Design the top cover of a robot's pedestal, 200 a year. The column that carries the arm passes up through it, and the two must never touch, or the cover would rattle and crack its paint.

Take the column's axis as the datum, with x toward the back. The column's head is 290 mm square. A 312 mm square plate lies on the head, its underside 2 mm above the cover's top face. The cover rests on the inward lips of the pedestal's walls, which have M5 nuts at x = -255, -95, 0 and 190 mm, each at 234 mm left and right. The walls' outer faces are at 250 mm left and right and at x = 233 mm. In front, a cabinet begins at x = -301 mm. Expect dust and a resting hand, nothing heavier.

The walls already have lips under the cover, so it needs no folds of its own: a flat sheet of 1.5 mm DC01, laser-cut in one pass, is enough. It measures 532 x 500 mm, flush with the walls on three sides and 2 mm short of the cabinet.

The opening for the column is 296 mm square, which leaves 3 mm all round the 290 mm head. The plate above overlaps the opening's edge by 8 mm on each side, so the gap is hidden and falling dust has no straight way in. The cover is a closed ring, so it goes over the column before that plate is fitted.

Eight 5.5 mm holes take M5 screws. Four of them hold the removable side walls, the other four the back. The back corners are cut by 1 mm, and the long edges are broken by 0.3 mm on both faces before painting.

The model, in CadQuery:

```python
"""Shroud roof."""

import cadquery as cq

CLEAR = {2: 2.4, 2.5: 2.9, 3: 3.4, 4: 4.5, 5: 5.5, 6: 6.6, 8: 9, 10: 11, 12: 13.5, 16: 17.5}
EDGE = 0.3
SHORT_CUT = 50  # shorter cuts, here those across the back corners, are not broken
COLUMN_HEAD_W = 290
SHEET = 1.5
SEAM = 2
CABINET_X = -898
CABINET_L = 597
CABINET_HALF = 250
SHROUD_SEAM_X, SHROUD_BACK_X = -50, 233
ROOF_SCREW_Y = 234
ROOF_SIDE_SCREWS, ROOF_BACK_SCREW_X = 80, (0, 190)


def broken(sheet, size):
    """The sheet with its long cuts broken on both faces, or with size 0 as it leaves the laser. The screw holes are not broken"""
    if not size:
        return sheet
    return sheet.edges().filter(lambda e: e.geomType() == "LINE" and e.Length() > SHORT_CUT).chamfer(size)


SHROUD_FRONT_X = CABINET_X + CABINET_L + SEAM
SHROUD_SIDE_L = SHROUD_SEAM_X - SEAM / 2 - SHROUD_FRONT_X
SHROUD_SIDE_X = SHROUD_FRONT_X + SHROUD_SIDE_L / 2
ROOF_SCREWS = [(x, side * ROOF_SCREW_Y) for x in (SHROUD_SIDE_X - ROOF_SIDE_SCREWS, SHROUD_SIDE_X + ROOF_SIDE_SCREWS, *ROOF_BACK_SCREW_X) for side in (-1, 1)]
edge = EDGE

window = (
    cq.Workplane("XY")
    .rect(COLUMN_HEAD_W + 6, COLUMN_HEAD_W + 6)
    .extrude(SHEET)
    .edges("|Z")
    .fillet(4)
)

roof = (
    cq.Workplane("XY")
    .moveTo((SHROUD_FRONT_X + SHROUD_BACK_X) / 2, 0)
    .rect(SHROUD_BACK_X - SHROUD_FRONT_X, 2 * CABINET_HALF)
    .extrude(SHEET)
    .edges("|Z and >X")
    .chamfer(1)
    .cut(window)
    .faces(">Z")
    .workplane(origin=(0, 0, 0))
    .pushPoints(ROOF_SCREWS)
    .hole(CLEAR[5])
)

result = broken(roof, edge)
```
